- Holds a hand grip crosswise, and lets it swivel about the forearm's line.
- Datum: the swivel's axis, and the face that bears on the swivel's spring washer.
- Swivel pin: 10 mm stainless steel, fixed for good in the middle. Its head, 13 mm across and 1.5 thick, lies on the grip's side.
- Grip: a core 110 mm long, its axis 93.4 mm from the datum face. An M4 screw enters each end from outside.
- Room: 125 mm between two fixed sleeves beside the grip, screw heads included. A crossbar begins 15 mm beyond the grip's axis.
- Load: 60 N at the grip in any direction across the forearm, 147 N at worst.
- Handled by patients and wiped with disinfectant.
- Annual need: 400.

A bent strip does this in one piece. I laser-cut 304 stainless, 4 mm thick and 20 wide, and bend it four times. It is polished after the pin is welded in.

The worst case is a push along the grip, which bends the strip across its 4 mm. With the grip's ends taken as hinged, the weakest section, across the 10.25 mm pin hole, sees 30 × 93.4 / 26 = 108 MPa at 60 N. At 147 N it would see 264 MPa, above the yield of 304, unless the welded pin takes its share. That is to be tested.

The middle is 58 mm wide. The legs splay by 17 degrees and end in parallel ears, 110 mm apart inside, so the core's ends sit flat. Over the screw heads this makes about 122 mm, which passes between the sleeves. The ears end 10 mm past the grip's axis, 5 mm short of the crossbar, with 4 mm corner radii.

The model, in OpenSCAD:

```openscad
// Stirrup.

$fn = 96;
eps = 0.01;

CLEAR_4 = 4.5;
PIVOT_Y = 319;
PIN_D = 10;
BUSH_FLANGE = 1;
WAVE_GAP = 0.6;
STIRRUP_T = 4;
STIRRUP_W = 20;
STIRRUP_FLAT = 58;
STIRRUP_SPLAY = 17;
STIRRUP_END = 10;
STIRRUP_Y = PIVOT_Y - BUSH_FLANGE - WAVE_GAP;
GRIP_Y = 224;
CORE_L = 110;

STIRRUP_BEND = 1.5 * STIRRUP_T;
GRIP_DROP = STIRRUP_Y - GRIP_Y;
STIRRUP_LEG = ((CORE_L + STIRRUP_T - STIRRUP_FLAT) / 2 - STIRRUP_BEND) / sin(STIRRUP_SPLAY);
STIRRUP_BORE = PIN_D + 0.25;
STIRRUP_CORNER = 4;

// The outline through the centres of the bends, open-ended below the ears.
module bend_centres() {
    top_x = STIRRUP_FLAT / 2;
    top_y = -STIRRUP_T / 2 - STIRRUP_BEND;
    ear_x = top_x + STIRRUP_LEG * sin(STIRRUP_SPLAY);
    ear_y = top_y - STIRRUP_LEG * cos(STIRRUP_SPLAY);
    low_y = -GRIP_DROP - STIRRUP_END - 1;
    polygon([
        [-top_x, top_y], [top_x, top_y],
        [ear_x, ear_y], [ear_x, low_y],
        [-ear_x, low_y], [-ear_x, ear_y]
    ]);
}

// The section of the bent sheet.
module strip_section() {
    difference() {
        offset(r = STIRRUP_BEND + STIRRUP_T / 2) bend_centres();
        offset(r = STIRRUP_BEND - STIRRUP_T / 2) bend_centres();
    }
}

// The strip seen from the side, with rounded corners at the ends of the ears.
module side_profile() {
    hull() {
        for (side = [-1, 1])
            translate([side * (STIRRUP_W / 2 - STIRRUP_CORNER), -GRIP_DROP - STIRRUP_END + STIRRUP_CORNER])
                circle(STIRRUP_CORNER);
        translate([-STIRRUP_W / 2, 0])
            square([STIRRUP_W, 1]);
    }
}

module stirrup() {
    difference() {
        intersection() {
            linear_extrude(STIRRUP_W + 2, center = true)
                strip_section();
            rotate([0, 90, 0])
                linear_extrude(CORE_L + 4 * STIRRUP_T, center = true)
                    side_profile();
        }
        translate([0, -GRIP_DROP, 0])
            rotate([0, 90, 0])
                cylinder(d = CLEAR_4, h = 2 * CORE_L, center = true);
        translate([0, eps, 0])
            rotate([90, 0, 0])
                cylinder(d = STIRRUP_BORE, h = STIRRUP_T + 2 * eps);
    }
}

stirrup();
```
